- A stainless roller chain lies on its side in an aluminium rail and carries circuit boards. This replaceable part holds up one edge of the chain and guides its rollers.
- The rail is 1736 mm long, with a 2 mm plate screwed over each end. Each run of chain passes between two facing grooves.
- Groove: 2.05 mm deep, 8.05 mm high at its mouth and 11.6 mm at its bottom. It widens by 1 mm below and 2.5 mm above.
- From the mouth's lower edge and the wall's face: the link plates' underside runs 7.5 mm up, with the plates' edge 0.6 mm out. The rollers pass 2.25 mm out.
- At the ends the chain comes off sprockets and may arrive slightly low or to one side.
- Load: the chain's weight, about 9 N per metre on two strips, and boards to 2 kg. Speed to 2 m/min.
- The rail warms by 60 K above molten solder.
- 960 a year.

Brass runs well against a stainless chain and stands the heat. It also grows slightly less than the aluminium rail, so a strip as long as the rail, 1736 mm, doesn't push on the end plates when both warm together. C360 is drawn to the section and sawn to length.

The section is a dovetail with a nose. The nose is 7.5 mm high, so the link plates lie on its top. It stands 1.9 mm out of the groove, which leaves the rollers 0.35 mm of play.

Below, the dovetail slopes down toward its back, so the chain's weight draws the strip low and tight against the groove. Above, it hooks 2.5 mm behind the rail and can't tip out. About 0.5 mm of room over it lets it slide in. It needs no screws, and a worn strip slides out once chain, sprocket and end plate are off.

Two ramps of 20° are ground on each end. One drops the top by 3 mm and the other takes the nose back to the wall, so an arriving chain is led on and doesn't strike an edge.

CAD program (OpenSCAD, mm):

```openscad
// Wear strip. Slides into the rail from its end, and is renewed the same way.

$fn = 96;

ENTRY_U = -85;
RAIL_U = [ENTRY_U + 40, 1691];
// brass wear strips in dovetails, which flare below and hook above
STRIP_H = 7.5;
STRIP_NOSE = 1.9;
STRIP_ROOT = 2;
STRIP_FLARE = 1;
STRIP_HOOK = 2.5;
STRIP_RAMP = 20;
STRIP_DROP = 3;
BOTH = [-1, 1];
eps = 0.01;

half = (RAIL_U[1] - RAIL_U[0]) / 2;
top = STRIP_FLARE + STRIP_H - STRIP_DROP;
run = 20 * cos(STRIP_RAMP);
rise = 20 * sin(STRIP_RAMP);

// The section of a wear strip, from the lower corner of its back.
module strip_section() {
    under = STRIP_FLARE;
    over = STRIP_FLARE + STRIP_H;
    nose = STRIP_ROOT + STRIP_NOSE;
    polygon([
        [0, 0], [STRIP_ROOT, under], [nose, under],
        [nose, over], [STRIP_ROOT, over], [0, over + STRIP_HOOK]
    ]);
}

// The waste above a ramp that meets the end of the strip at the height edge.
module ramp(i, edge) {
    polygon([
        [i * (half + run), edge - rise],
        [i * (half + run), edge + rise],
        [i * (half - run), edge + rise]
    ]);
}

difference() {
    rotate([90, 0, 90])
        linear_extrude(2 * half, center = true)
            strip_section();

    for (i = BOTH) {
        // ramp down from the top
        translate([0, 2 * STRIP_H, 0])
            rotate([90, 0, 0])
                linear_extrude(2 * STRIP_H + eps)
                    ramp(i, top);

        // ramp in from the nose
        translate([0, 0, -eps])
            linear_extrude(2 * STRIP_H + eps)
                ramp(i, STRIP_ROOT);
    }
}
```
